- Joins a roller to the ball bearing at its end and turns with it. Two per machine, 6,000 a year.
- Datum: the roller's end face; distances run outward.
- Bearing inner ring: from 0 to 4 mm, 4 mm bore, 5.6 mm outside. It must be gripped against the roller; the outer ring must stay free.
- Roller end: a 4 mm H7 bore down to −4 mm, then an M3 thread to −11.5 mm.
- The bearing sits in a 10 mm hole whose outer rim is at 5.1 mm. The pin should not stand out beyond it while the roller is centred.
- Radial load: 105 N at the bearing.
- The user may take it out from outside with a hand key, to change roller or bearing.
- Damp surroundings.

A thread alone would neither centre the roller nor carry the load well. So a 3.99 mm journal, 7.5 mm long, runs through the ring and 3.5 mm into the roller's bore. The load acts 2 mm out from the roller, so the journal sees 105 × 2 / 6.2 = 34 MPa.

Beyond it is an M3 thread, with a relief 2.3 mm across and 1.5 mm long where it meets the journal, so the threading tool can run out.

The head is 5.5 mm across, just under the inner ring's outside, so it clamps that ring and nothing else. At 1 mm thick it ends at 5.0 mm, inside the rim. That is too thin for a socket, so the 2 mm hex goes 2 mm deep, on into the journal.

The material is 303, a stainless that cuts freely. Thread, journal and head are turned in one holding to keep them in line. The socket is drilled and broached after parting off.

CAD program (FreeCAD, mm):

```python
"""Roller pin. Z = 0 is the head's underside, 4 mm out from the roller's end face; +Z points outward."""

import math

import FreeCAD as App
import Part
from FreeCAD import Vector

M3 = 3
BOSS_D = 5.5
PIN_D, PIN_L, PIN_HEAD_T, PIN_CHAMFER = 3.99, 7.5, 1, 0.3  # g6 journal
PIN_THREAD_L, NECK_D, NECK_L = 6, 2.3, 1.5  # M3, with threadlocker
PIN_KEY, PIN_KEY_DEPTH, PIN_DRILL_DEPTH = 2, 2, 3  # a hex key takes the pins out to change roller or bearings


def chamfered_cylinder(radius, length, z):
    """Cylinder standing on height z, with its lower edge chamfered."""
    tip = Part.makeCone(radius - PIN_CHAMFER, radius, PIN_CHAMFER, Vector(0, 0, z))
    body = Part.makeCylinder(radius, length - PIN_CHAMFER, Vector(0, 0, z + PIN_CHAMFER))
    return tip.fuse(body)


thread = chamfered_cylinder(M3 / 2, PIN_THREAD_L - NECK_L, -PIN_L - PIN_THREAD_L)
neck = Part.makeCylinder(NECK_D / 2, NECK_L, Vector(0, 0, -PIN_L - NECK_L))
journal = chamfered_cylinder(PIN_D / 2, PIN_L, -PIN_L)
head = Part.makeCylinder(BOSS_D / 2, PIN_HEAD_T - PIN_CHAMFER).fuse(
    Part.makeCone(
        BOSS_D / 2,
        BOSS_D / 2 - PIN_CHAMFER,
        PIN_CHAMFER,
        Vector(0, 0, PIN_HEAD_T - PIN_CHAMFER),
    )
)

key_r = PIN_KEY / math.cos(math.pi / 6) / 2
corners = [
    Vector(key_r * math.cos(i * math.pi / 3), key_r * math.sin(i * math.pi / 3), PIN_HEAD_T)
    for i in range(6)
]
key = Part.Face(Part.makePolygon(corners + corners[:1])).extrude(Vector(0, 0, -PIN_KEY_DEPTH))
drill = Part.makeCylinder(PIN_KEY / 2, PIN_DRILL_DEPTH, Vector(0, 0, PIN_HEAD_T - PIN_DRILL_DEPTH))

pin = head.multiFuse([journal, neck, thread]).removeSplitter()
pin = pin.cut(key).cut(drill).removeSplitter()

result = pin
Part.show(result)
```
